A tracked robot's battery, 110 × 170 × 72 mm and 1.9 kg, drops out through the belly, and this door closes the opening and carries the battery on its inner face. Measured about the centre of the opening, the 2 mm thick belly is cut out to 139 × 199 mm with 10.5 mm corners; behind it lies the flat face of a 12 mm thick aluminium frame, open over 111 × 171 mm, with a 1 mm rubber seal, 138 × 198 mm outside, that is 0.8 mm thick when tightened. The door runs through 50 mm of water, may land on a stair edge with the robot's whole 393 N, may stand at most 2 mm below the belly, and has to come off in the field with one hand tool; 30 are needed a year.

The door has to seal, carry a knock and stay smooth underneath. A flat plate does all three, so I laser cut it from 5052-H32 sheet, which stands up to water, and countersink the holes.

At 138 × 198 mm with 10 mm corners it covers the whole seal face and leaves a 0.5 mm gap to the belly. Eight M4 countersunk screws follow the middle of the 13.5 mm wide seal face, at most 75 mm apart, so that the rubber is pressed all round. One hex key undoes them.

The thickness is 3 mm because the countersinks are 2.2 mm deep, and 2 mm sheet could not hold the heads flush. On the 0.8 mm seal the door then stands 1.8 mm below the belly. A stair edge across the 111 mm span gives 393 × 111 / 8 = 5,450 N mm. On a strip 100 mm wide that is 36 MPa, against a yield of about 190.

The part in CadQuery (millimetres):

```python
"""Battery door, about the centre of the opening. z = 0 is its inner face, on the seal; z points down, out of the belly."""

import cadquery as cq

BOTH = (-1, 1)
CLEAR = {2: 2.4, 2.5: 2.9, 3: 3.4, 4: 4.5, 5: 5.5, 6: 6.6, 8: 9}
SUNK_HEAD = 2.24  # ISO 10642 head over the thread's diameter

DOOR_SIZE = (138, 198)
DOOR_T = 3
DOOR_CORNER = 10
DOOR_SCREWS = [(i * 62.5, y) for i in BOTH for y in (-75, 0, 75)] + [(0, j * 92.5) for j in BOTH]

result = (
    cq.Workplane("XY")
    .box(*DOOR_SIZE, DOOR_T, centered=(True, True, False))
    .edges("|Z")
    .fillet(DOOR_CORNER)
    .faces(">Z")
    .workplane(origin=(0, 0, DOOR_T))
    .pushPoints(DOOR_SCREWS)
    .cskHole(CLEAR[4], SUNK_HEAD * 4, 90)
)
```
